A servo's torque has to reach a robot lever that is clamped round this part.
- Datum: the servo's axis, on the part's inner face, which looks at the servo. x runs along the lever.
- Shaft: 25-tooth spline, 5.9 mm over the tips, with teeth up to its end, which lies 4 mm inside the inner face. It has an M3 thread in its end.
- Lever: two halves grip this part over 7 mm of thickness and 15 mm of height, as far as x = 39.5. Four M3 screws pass through on 10 × 8.4, centred at x = 29.5.
- A 3 × 8 grooved steel pin stands 3.8 out of the inner face at x = 16.7, 5 mm above the centre line. It lands on a stop with 79 N sideways.
- Torque: 0.92 N m at stall, both ways, with no play.
- 75 a year, for dry classrooms. Pupils take it off with hand tools.

The brief allows no play, so the socket is broached 0.02 under the shaft's size, and a centre screw draws it home.

The part is milled from 6061. Its socket is blind and 4 deep, with 3.4 of teeth. Behind them a 6.2 undercut, 0.6 wide, is turned before broaching; it frees the chips and lets the toothed shaft seat on the floor. At stall the teeth carry 0.92/0.0028 = 329 N on 25 × 3.4 × 0.24 mm, or 16 MPa, which aluminium takes.

The remaining 3 mm of floor takes a countersunk M3 flush with the outer face. The hub is a 7.5 radius, which runs into the 15 mm bar and leaves 4.4 of wall round the undercut.

The stop pin's hole is reamed 4.2 deep, with a pilot to 5, so it stays blind. The four clamp holes are 3.2, close on their screws.

The model, in FreeCAD:

```python
"""Horn."""

import math

import FreeCAD as App
import Part
from FreeCAD import Vector

LEVER_RANGE = (-25, 65)  # the lever's angle above level, a quarter turn of the servo; at its low end the pin lands on the stop's buffer
SERVO_HOLES = (48, 10)
SHAFT_OFFSET = 10.5
SPLINE_TEETH, SPLINE_D, SPLINE_ROOT_D, SPLINE_L = 25, 5.9, 5.3, 3.4  # 25T servo spline; the shaft's teeth run to its end, and the length is that of the horn's
LEVER_H = 15
LEVER_END_R = 2
HORN_L, HORN_T = 39.5, 7
SOCKET_DEPTH, SPLINE_PILOT, SPLINE_GRIP = 4, 5.4, 0.02  # blind spline, a tight push fit that the centre screw draws home
SPLINE_RELIEF_D = 6.2  # an undercut behind the horn's teeth frees the broach's chips and lets the shaft's end seat on the floor
CLAMP_X = 29.5
CLAMP_HOLES = (10, 8.4)
M3_CLOSE = 3.2
DOWEL_D = 3
DOWEL_PILOT = 2.8
DOWEL_PILOT_DEPTH = 5
STOP_AT = (SERVO_HOLES[0] / 2 - SHAFT_OFFSET, SERVO_HOLES[1] / 2)
BUFFER_D = 6
STOP_PIN_UP, STOP_PIN_SEAT = 5, 4.2
CSK_D = 6.72


def spline_points(grip=0):
    diameters = (SPLINE_D - grip, SPLINE_ROOT_D - grip)
    turns = [math.radians(180 * i / SPLINE_TEETH) for i in range(2 * SPLINE_TEETH)]
    return [Vector(diameters[i % 2] / 2 * math.cos(a), diameters[i % 2] / 2 * math.sin(a), 0) for i, a in enumerate(turns)]


def horn_outline():
    r, end_r = LEVER_H / 2, LEVER_END_R
    x, y = HORN_L - end_r, r - end_r  # centre of the upper corner's arc
    d = end_r * math.sqrt(0.5)
    edges = [
        Part.Arc(Vector(0, r, 0), Vector(-r, 0, 0), Vector(0, -r, 0)).toShape(),
        Part.LineSegment(Vector(0, -r, 0), Vector(x, -r, 0)).toShape(),
        Part.Arc(Vector(x, -r, 0), Vector(x + d, -y - d, 0), Vector(HORN_L, -y, 0)).toShape(),
        Part.LineSegment(Vector(HORN_L, -y, 0), Vector(HORN_L, y, 0)).toShape(),
        Part.Arc(Vector(HORN_L, y, 0), Vector(x + d, y + d, 0), Vector(x, r, 0)).toShape(),
        Part.LineSegment(Vector(x, r, 0), Vector(0, r, 0)).toShape(),
    ]
    return Part.Face(Part.Wire(edges))


def stop_pin_place():
    """Where on the horn the pin just touches the buffer at the low end of the range; y points down."""
    stop = App.Rotation(Vector(0, 0, 1), LEVER_RANGE[0]).multVec(Vector(STOP_AT[0], STOP_AT[1], 0))
    reach = math.sqrt(((BUFFER_D + DOWEL_D) / 2) ** 2 - (stop.y + STOP_PIN_UP) ** 2)
    return Vector(stop.x + reach, -STOP_PIN_UP, 0)


horn = horn_outline().extrude(Vector(0, 0, HORN_T))
for dx in (-CLAMP_HOLES[0] / 2, CLAMP_HOLES[0] / 2):
    for y in (-CLAMP_HOLES[1] / 2, CLAMP_HOLES[1] / 2):
        horn = horn.cut(Part.makeCylinder(M3_CLOSE / 2, HORN_T + 2, Vector(CLAMP_X + dx, y, -1)))

# the centre screw lies flush
csk_depth = (CSK_D - M3_CLOSE) / 2
horn = horn.cut(Part.makeCylinder(M3_CLOSE / 2, HORN_T + 2, Vector(0, 0, -1)))
horn = horn.cut(Part.makeCone(M3_CLOSE / 2, CSK_D / 2, csk_depth, Vector(0, 0, HORN_T - csk_depth)))

horn = horn.cut(Part.makeCylinder(SPLINE_PILOT / 2, SOCKET_DEPTH))
# 25T servo spline
points = spline_points(SPLINE_GRIP)
spline = Part.Face(Part.makePolygon(points + points[:1]))
horn = horn.cut(spline.extrude(Vector(0, 0, SPLINE_L)))
horn = horn.cut(Part.makeCylinder(SPLINE_RELIEF_D / 2, SOCKET_DEPTH - SPLINE_L, Vector(0, 0, SPLINE_L)))

pin_at = stop_pin_place()
horn = horn.cut(Part.makeCylinder(DOWEL_D / 2, STOP_PIN_SEAT, pin_at))
horn = horn.cut(Part.makeCylinder(DOWEL_PILOT / 2, DOWEL_PILOT_DEPTH, pin_at))

result = horn.removeSplitter()
Part.show(result)
```
